A surgical robot carries its instrument cluster on an upright yoke plate. We need the cover that hides the gear motor and cables on the plate's front. Datum: the cluster's roll axis is z at x = y = 0; the pitch axis is at z = 0.

- The plate's front face is at y = 279. It is 90 mm wide with a round top of 45 mm radius about z = 0, and stands on a foot at z = -186. Two ribs on it reach out to x = ±32.5, forward to y = 255 and up to z = -36.
- The plate is 16 mm thick, with 3.4 mm holes at x = ±38.5, z = -95 and -160, reached from behind.
- Inside: a 42 mm motor, upright at y = 249.3, up to z = -61. It slides 1.5 mm forward or back from there to set its belt. A 6 mm harness and a 3 mm coax run down in front of it and leave forward along the foot.
- The turning cluster sweeps a radius of 200 mm.
- Wiped with disinfectant; no load but knocks.
- 40 a year.

The space is squeezed from both sides: the cluster sweeps to y = 200 and the motor's front is at y = 228.3. I put the cover's face at y = 216. That leaves 16 mm to the cluster and, behind a 4 mm wall, 8.3 mm in front of the motor. With the motor slid fully forward 6.8 mm are left, still enough for the 6 mm harness.

It is a deep shell with bosses inside, so I print it in PA12 and paint it for wiping. No mould is needed for 40 a year. The outline follows the plate, and the front edge is rounded by 8 mm.

Four 10 mm bosses run the full depth and merge with the side walls. Their 2.3 mm pilot holes, 12 mm deep, take tapping screws from behind, so no screw shows in front. The underside is open and stands 0.5 mm clear of the foot. A 16 mm wide notch at the bottom of the face lets harness and coax out.

CAD program (build123d, mm):

```python
"""Yoke cover."""

import math
from build123d import *

PILOT = 2.3  # hole in plastic for a tapping screw 2.9
CUT = Mode.SUBTRACT
MIDDLE = [(0, 0)]
WAYS = {"+X": (1, 0, 0), "-X": (-1, 0, 0), "+Y": (0, 1, 0), "-Y": (0, -1, 0), "+Z": (0, 0, 1), "-Z": (0, 0, -1)}


def ring(diameter, count, start=0):
    """Spots on a bolt circle."""
    turns = [math.radians(start + 360 * k / count) for k in range(count)]
    return [(diameter / 2 * math.cos(a), diameter / 2 * math.sin(a)) for a in turns]


def grid(us, vs):
    return [(u, v) for u in us for v in vs]


def both(size, middle=0):
    return (middle - size, middle + size)


def spot(axis, level, uv):
    """The point at level on an axis; uv are its other two coordinates, in the order x, y, z."""
    point = list(uv)
    point.insert("XYZ".index(axis[-1]), level)
    return Vector(point)


def across(axis, level):
    return {"X": Plane.YZ.offset(level), "Y": Plane.XZ.offset(-level), "Z": Plane.XY.offset(level)}[axis]


def belt(circles):
    """The arcs (x, y, r, start, sweep) of a line laid anticlockwise round circles; a negative r is a hollow corner."""
    normals = [math.atan2(b[1] - a[1], b[0] - a[0]) - math.acos((a[2] - b[2]) / math.dist(a[:2], b[:2]))
               for a, b in zip(circles, circles[1:] + circles[:1])]
    return [(x, y, r, a, (b - a) % math.tau - math.tau * (r < 0))
            for (x, y, r), a, b in zip(circles, normals[-1:] + normals, normals)]


def on_arc(arc, share):
    x, y, r, start, sweep = arc
    return Vector(x + r * math.cos(start + share * sweep), y + r * math.sin(start + share * sweep))


def eased(corners):
    """The circles that round the corners (x, y, r) of an anticlockwise polygon."""
    points, circles = [Vector(c[:2]) for c in corners], []
    for before, here, after, corner in zip(points[-1:] + points, points, points[1:] + points[:1], corners):
        a, b, r = (before - here).normalized(), (after - here).normalized(), corner[2] if len(corner) > 2 else 0
        centre = here + (a + b) * (r and r / abs(a.cross(b).Z))
        circles.append((centre.X, centre.Y, math.copysign(r, -a.cross(b).Z)))
    return circles


def oblong(u, v, r=0):
    return eased([(u[0], v[0], r), (u[1], v[0], r), (u[1], v[1], r), (u[0], v[1], r)])


def outline(circles):
    arcs, edges = belt(circles), []
    for arc, following in zip(arcs, arcs[1:] + arcs[:1]):
        if abs(arc[2]) > 1e-6:
            edges.append(Edge.make_three_point_arc(*(on_arc(arc, share) for share in (0, 0.5, 1))))
        edges.append(Edge.make_line(on_arc(arc, 1), on_arc(following, 0)))
    return Face(Wire(edges))


def slab(axis, span, circles, mode=Mode.ADD):
    """An outline, extruded along an axis over span."""
    extrude(across(axis, span[0]) * outline(circles), amount=span[1] - span[0], dir=WAYS["+" + axis], mode=mode)


def discs(axis, span, d, spots=MIDDLE, mode=Mode.ADD):
    with Locations(*[Plane(spot(axis, sum(span) / 2, uv), z_dir=WAYS["+" + axis]) for uv in spots]):
        Cylinder(d / 2, abs(span[1] - span[0]), mode=mode)


def holes(axis, span, d, spots=MIDDLE):
    discs(axis, span, d, spots, CUT)


SMALL = dict(size=25, ratio=100, rated=67, peak=95, od=115, flange=9, pcd=102, screw=4, body=90, depth=27.5, out=21,
             bore=29, shaft=35, face=76, out_pcd=57, input_d=42, low=-33.5, grams=(1428, 420, 200))
CLUSTER_OFFSET = 360
SPINE_Y = (-44, -14)
CLUSTER_Z = (-180, 199)
FLOOR_Z = (CLUSTER_Z[0], CLUSTER_Z[0] + 10)
ROLL_RING = dict(bore=55, od=120, high=15, split=85, inner=ring(65, 8), outer=ring(105, 8, 22.5), screw=5, sink=5.4)
FOOT_Z = (FLOOR_Z[0] - 1 - ROLL_RING["high"] - 12, FLOOR_Z[0] - 1 - ROLL_RING["high"])
YOKE_Y = (CLUSTER_OFFSET + SPINE_Y[0] - SMALL["out"] - 16, CLUSTER_OFFSET + SPINE_Y[0] - SMALL["out"])
YOKE_HALF, YOKE_COVER_Y = 45, 216
YOKE_COVER_SCREWS = grid(both(38.5), (-95, -160))
RIDGE_Z = FOOT_Z[1] + 10  # the foot's top, on which the plate stands

y, plan = (YOKE_COVER_Y, YOKE_Y[0]), [(-YOKE_HALF, RIDGE_Z + 0.5, 0), (YOKE_HALF, RIDGE_Z + 0.5, 0), (0, 0, YOKE_HALF)]
with BuildPart() as cover:
    slab("Y", y, plan)
    fillet(cover.faces().sort_by(Axis.Y)[0].edges().filter_by_position(Axis.Z, RIDGE_Z + 5, 100), 8)
    slab("Y", (y[0] + 4, y[1]), [(4 - YOKE_HALF, RIDGE_Z, 0), (YOKE_HALF - 4, RIDGE_Z, 0), (0, 0, YOKE_HALF - 4)], CUT)
    discs("Y", (y[0] + 4, y[1]), 10, YOKE_COVER_SCREWS)
    holes("Y", (y[1] - 12, y[1]), PILOT, YOKE_COVER_SCREWS)
    slab("Y", y, oblong(both(8), (RIDGE_Z - 6, RIDGE_Z + 12), 5), CUT)  # harness and coax to the slip ring

result = cover.part
```
